- One electronics bay of a space probe makes little heat. Its white outer face would radiate about 60 W at 27 °C from the area to be covered; this part must cut that to under 10 W.
- Coordinates from the middle of the bay's face: x across, y up.
- Button heads 7.6 mm wide and 2.2 mm high stand on the face at x = ±168, y = −164, −128, −92, −56 and −20, and at x = ±102, y = 32 and 152.
- M3 threads for fixing lie at x = ±100, y = ±188.
- Neighbouring shields begin at x = ±199. Above and below, other screw heads begin at y = ±215.
- It must not drum at launch, and must come off to reach the bay.
- 4 a year.

Heat loss depends on the surface, so I choose bare polished aluminium. At an emittance of about 0.05, 0.154 m² at 27 °C radiates 0.154 × 459 × 0.05 = 3.5 W.

The sheet is 0.8 mm 5052-H32, laser-cut and folded on the brake. It is 392 mm square, which leaves 3 mm to each neighbour. A flat sheet this thin would drum, so all four edges turn outward into flanges 8 mm high. The corners stay open, so the flanges fold without colliding and nothing needs welding.

The flanges stiffen only the edges, though. Even with all four edges held, the 392 mm field between them would ring at about 26 Hz and slap the bay at launch. So its middle and its sides, which no screw reaches, are bonded to the bay with fifteen dabs of low-outgassing silicone 10 mm wide and 0.5 mm thick, at x = 0, ±85 and ±185 by y = 0 and ±100; these cut the free spans to about 100 mm. Even held only at its corners, a 100 mm square of this sheet rings at about 140 Hz, and would have to shake at about 40 g to cross the 0.5 mm to the bay; the whole field would need only 1.4 g. The air squeezed in so thin a gap damps it as well. An M3 washer 0.5 mm thick under the sheet at each screw keeps the gap. Silicone and washers are added at fitting, so the program builds the sheet alone.

But for that gap, the sheet lies flat on the bay. Fourteen 9 mm holes let the button heads through with 0.7 mm all round, which spares taller spacers. Four 3.4 mm holes take the M3 screws, and with those out and the silicone cut with a thin wire, passed under the sheet from top to bottom between the button heads, the shield lifts off.

CAD program (OpenSCAD, mm):

```openscad
// Bay shield.
// Fitted on 0.5 washers at its four screws, with fifteen dabs of silicone under the field, so that it doesn't drum.

$fn = 96;

CLEAR_3 = 3.4;
TRAY_H = 34;
TRAY_PITCH = 36;
TRAY_COUNT = 5;
TRAY_SCREW_X = 168;
STACK_LOW = 181;
UNIT_X = 102;
UNIT_SCREW_Y = [32, 152];
LOUVER_W = 392;
LOUVER_H = 392;
LOUVER_T = 0.8;
LOUVER_SCREW = [100, 188];
eps = 0.01;

function corners(x, y) = [[x, y], [-x, y], [-x, -y], [x, -y]];
function both(v) = [-v, v];

TRAY_Y = [for (k = [0 : TRAY_COUNT - 1]) k * TRAY_PITCH - STACK_LOW];
TRAY_SCREWS = [for (y = TRAY_Y, x = both(TRAY_SCREW_X)) [x, y + TRAY_H / 2]];
UNIT_SCREWS = [for (x = both(UNIT_X), y = UNIT_SCREW_Y) [x, y]];

module bore(d, span, at) {
    for (p = at)
        translate([p[0], p[1], span[0] - eps])
            cylinder(d = d, h = span[1] - span[0] + 2 * eps);
}

// A rectangle with its two lower corners rounded.
module trough(width, low, high, r) {
    hull() {
        for (x = both(width / 2 - r))
            translate([x, low + r])
                circle(r);
        translate([-width / 2, low + r])
            square([width, high - low - r]);
    }
}

// A bent channel's section: the back's outside lies on the first axis.
module channel(width, leg, t, r) {
    difference() {
        trough(width, 0, leg, r + t);
        trough(width - 2 * t, t, leg + eps, r);
    }
}

// A sheet with four flanges bent up and open corners.
module pan(width, height, deep, t, r) {
    gap = 2 * (t + r + 0.5);
    rotate([90, 0, 0])
        linear_extrude(height - gap, center = true)
            channel(width, deep, t, r);
    rotate([90, 0, 90])
        linear_extrude(width - gap, center = true)
            channel(height, deep, t, r);
}

module bay_shield() {
    difference() {
        pan(LOUVER_W, LOUVER_H, 8, LOUVER_T, 1);
        bore(9, [0, LOUVER_T], concat(TRAY_SCREWS, UNIT_SCREWS));
        bore(CLEAR_3, [0, LOUVER_T], corners(LOUVER_SCREW[0], LOUVER_SCREW[1]));
    }
}

bay_shield();
```
